Ten times a year we fit a controller board, 84 × 124 mm with M3 holes on 74 × 114 mm, behind the battery tray in a robot's control box, where plugs are pushed onto it by hand. In mm from the rear wall's inner face, its middle and the top of the tray's lip, the board's centre is 49.5 forward, the lip has M4 nuts 100.5 forward at ±45 across, and the wall has M4 holes at ±55 across, 25.5 up, and M3 holes at −26 and 12 across, 9.5 up; across counts positive to the left, looking forward. The battery begins 113.5 forward and must lift out past the shelf, a strap 24 wide lies on the lip from 92.5 forward, and a button leaves 37 up along the wall.

The board needs support at both ends, and the wall and the tray's lip offer it. One sheet with one fold reaches both: 1.5 mm 5052, laser cut, 132 mm wide, with a flange 33.5 mm high on the wall.

The shelf ends 108.5 mm from the wall, 5 mm short of the battery, so the pack comes out while the board stays in place. A notch 28 mm wide in the front edge clears the strap by 2 mm on each side.

Four pressed-in standoffs carry the board. The flange takes two M4 and two M3 clinch nuts, since its screws come from outside and no hand reaches behind it. The two front screws go down into the lip's own nuts.

A window of 54 × 94 mm under the board saves weight and lets air reach its underside. The standoffs sit outside it, on solid sheet.

The model, in CadQuery:

```python
"""Board shelf. Its underside lies on z = 0, the top of the tray's lip; x runs forward from the box's middle, 148.5 mm ahead of the rear wall's inner face, and y to the left."""

import cadquery as cq

CLEAR = {3: 3.4, 4: 4.5, 5: 5.5, 6: 6.6}
CLINCH = {3: (4.2, 6.3, 1.5), 4: (5.4, 7.9, 2)}  # self-clinching nuts: hole, body, height
CLINCH_HOLE = CLINCH[4][0]
STANDOFF_HOLE = 4.2
BRIDGE_Z = 345
TUBE = 25
BOX_L = 300
SHEET = 1.5
BOX_Z = BRIDGE_Z + TUBE
FLOOR_Z = BOX_Z + SHEET
SHELF_WALL_SCREWS = [(-55, 462), (55, 462)]
SHELF_SMALL_SCREWS = [(-26, 446), (12, 446)]
BATTERY = (70, 132, 58)
PAD_GAP = 5.5
BATTERY_Z = FLOOR_Z + SHEET + PAD_GAP
LIP_Z = BATTERY_Z + BATTERY[2]
TRAY_LIP = 56
LIP_SCREW_X = 48
STRAP_W = 24
SHELF_W, SHELF_FRONT, SHELF_TOP, SHELF_SCREW_Y = 132, -40, 470, 45
BOARD_X = -99
BOARD_HOLES = (74, 114)

back = SHEET - BOX_L / 2
top = SHELF_TOP - LIP_Z

# folded sheet
shelf = (
    cq.Workplane("XZ")
    .polyline([
        (back, top),
        (back, 0),
        (SHELF_FRONT, 0),
        (SHELF_FRONT, SHEET),
        (back + SHEET, SHEET),
        (back + SHEET, top),
    ])
    .close()
    .extrude(SHELF_W / 2, both=True)
    .edges(cq.selectors.NearestToPointSelector((back + SHEET, 0, SHEET)))
    .fillet(SHEET)
    .edges(cq.selectors.NearestToPointSelector((back, 0, 0)))
    .fillet(2 * SHEET)
)

# strap notch and the opening under the board
strap_notch = (
    cq.Workplane("XY", origin=(-TRAY_LIP - 2, 0, 0))
    .box(TRAY_LIP, STRAP_W + 4, SHEET, centered=(False, True, False))
    .edges("|Z")
    .fillet(3)
)
board_opening = (
    cq.Workplane("XY", origin=(BOARD_X - 4, 0, 0))
    .box(BOARD_HOLES[0] - 20, BOARD_HOLES[1] - 20, SHEET, centered=(True, True, False))
    .edges("|Z")
    .fillet(8)
)

# standoff and lip screw holes
standoff_holes = (
    cq.Workplane("XY", origin=(BOARD_X, 0, 0))
    .rarray(*BOARD_HOLES, 2, 2)
    .circle(STANDOFF_HOLE / 2)
    .extrude(SHEET)
)
lip_holes = (
    cq.Workplane("XY")
    .pushPoints([(-LIP_SCREW_X, -SHELF_SCREW_Y), (-LIP_SCREW_X, SHELF_SCREW_Y)])
    .circle(CLEAR[4] / 2)
    .extrude(SHEET)
)

# clinch nut holes in the upright wall
wall_holes = (
    cq.Workplane("YZ", origin=(back, 0, 0))
    .pushPoints([(y, z - LIP_Z) for y, z in SHELF_WALL_SCREWS])
    .circle(CLINCH_HOLE / 2)
    .extrude(SHEET)
)
small_holes = (
    cq.Workplane("YZ", origin=(back, 0, 0))
    .pushPoints([(y, z - LIP_Z) for y, z in SHELF_SMALL_SCREWS])
    .circle(CLINCH[3][0] / 2)
    .extrude(SHEET)
)

result = (
    shelf.cut(strap_notch)
    .cut(board_opening)
    .cut(standoff_holes)
    .cut(lip_holes)
    .cut(wall_holes)
    .cut(small_holes)
)
```
